Inside a cord-driven exercise machine, a pulley on each side turns the cord from its spool up toward the user's arm. Design the support that holds this pulley on the welded steel frame; the same part must serve both sides. The datum is the front face of the frame's 2 mm back plate, which may be pierced.

- Bearing: 626, with a 6 mm bore and an inner ring 10.2 mm outside. Its rear face stands 37.5 mm in front of the datum on the right and 22.5 mm on the left.
- The pulley's rear face stands 1.5 mm behind the bearing's, with a 16 mm opening round the axis.
- An M6 x 16 screw clamps the inner ring from the front, through the 6 mm wide bearing.
- A square frame tube stands beside it. Its face is 7 mm from the pulley's axis and reaches 20 mm in front of the datum.
- Free space behind the plate: 45 mm.
- Load: the cord doubles back, so 300 N in the hand gives up to 600 N across the axis, and 900 N at proof load.
- Quantity: 2,000 a year.

A round post of 14 mm just touches the frame tube beside it, so it can be welded both to the tube and to the back plate.

One length serves both sides because the post passes through the plate. At 40 mm it ends 0.5 mm behind the plate on the right and 15.5 mm on the left.

The right side is the worse one. The cord pulls 40.5 mm in front of the plate, so 600 N gives 24,300 N mm. On 269 mm³ that is 90 MPa in the post, and 135 MPa at proof load, even without help from the tube's weld. Mild steel S235 is enough. The 2 mm plate alone would yield under this moment, though, so the tube's weld must not be left out.

The last 1.5 mm is turned down to 10 mm. This nose reaches through the pulley's opening and bears on the bearing's inner ring only, so the outer ring turns freely. An M6 thread 15 mm deep takes the screw. The post is turned, tapped and parted off the bar. The thread and seat are masked when the frame is powder coated.

CAD program (CadQuery, mm):

```python
"""Guide post. Its nose bears on the inner ring of a guide pulley's bearing.

z runs forward from the post's rear end. The back plate's front face lies at z = 2.5 on the right and 17.5 on the left.
"""

import cadquery as cq

POST_D = 14
POST_TAP = 15
SPACER_D = 10
GUIDE_POST_L = 40
GUIDE_NOSE = 1.5

result = (
    cq.Workplane("XY")
    .circle(POST_D / 2)
    .extrude(GUIDE_POST_L - GUIDE_NOSE)
    .union(cq.Workplane("XY").circle(SPACER_D / 2).extrude(GUIDE_POST_L))
    .cut(
        cq.Workplane("XY", origin=(0, 0, GUIDE_POST_L))
        .circle(6 / 2)
        .extrude(-POST_TAP)
    )
)
```
